Satellite receivers with built-in compasses have to stand clear of the battery currents in a drone's body. Design the stand for one; 80 are needed a year.

- Receiver: round, 54 mm across, 15 mm high, 40 g, stuck down by a foam pad. Its underside should be at least 55 mm above the deck.
- The roof is at least 90 mm above the deck here.
- The deck has two threaded M3 points, 34 mm either side of the stand's axis, reached from above.
- Nothing magnetic near the receiver.
- When the parachute opens, the roof flies off and cords sweep across the stand. They mustn't catch under any overhanging head.
- Vibration from rotors at 33 to 41 turns a second.

A thin pole with a dish on top would be the usual stand, but a cord would hook under the dish. So this is a plain drum, 56.6 mm across from deck to rim, with the receiver sunk into its top. The wide tube is also stiff for its weight: a 1 mm wall is enough for 40 g.

The receiver rests on a ledge 62 mm up, which puts its top at 77 mm, at least 13 mm under the roof. The ledge reaches 7 mm inward and thickens toward the wall. A rim 2 mm high centres the receiver, and the foam pad holds it.

At the foot, two ears 2.5 mm thick reach out to the screws with 3.4 mm holes. They lie flat on the deck, where a driver comes straight down beside the drum.

I print it in PA12 powder, which is non-magnetic and makes drum, ledge and ears in one piece.

The part in CadQuery (millimetres):

```python
"""Antenna mast. A plain drum, with no head that a cord could catch under."""

import cadquery as cq

CLEAR = {2.5: 2.7, 3: 3.4, 4: 4.5}
WEB_SCREW = 8
WEB_V = 26
MAST_H = 62
MAST_WALL = 1
MAST_LEDGE = 7
MAST_FOOT = (12, 2.5)
GNSS = (54, 15)


def turned(profile):
    """A solid of revolution about z through (radius, height)."""
    return cq.Workplane("XZ").polyline(profile).close().revolve(360, (0, 0), (0, 1))


WEB_LINE = WEB_V + WEB_SCREW

cup = GNSS[0] / 2 + 0.3
foot = (
    cq.Workplane("XY")
    .slot2D(2 * WEB_LINE + MAST_FOOT[0], MAST_FOOT[0], 90)
    .extrude(MAST_FOOT[1])
    .cut(cq.Workplane("XY").circle(cup).extrude(MAST_FOOT[1]))
    .pushPoints([(0, WEB_LINE), (0, -WEB_LINE)])
    .circle(CLEAR[3] / 2)
    .cutThruAll()
)
mast = foot.union(
    turned([(cup, 0), (cup + MAST_WALL, 0), (cup + MAST_WALL, MAST_H + 2), (cup + 0.2, MAST_H + 2), (cup, MAST_H), (cup - MAST_LEDGE, MAST_H),
            (cup - MAST_LEDGE, MAST_H - MAST_WALL), (cup, MAST_H - 3 * MAST_WALL)])
)

result = mast
```
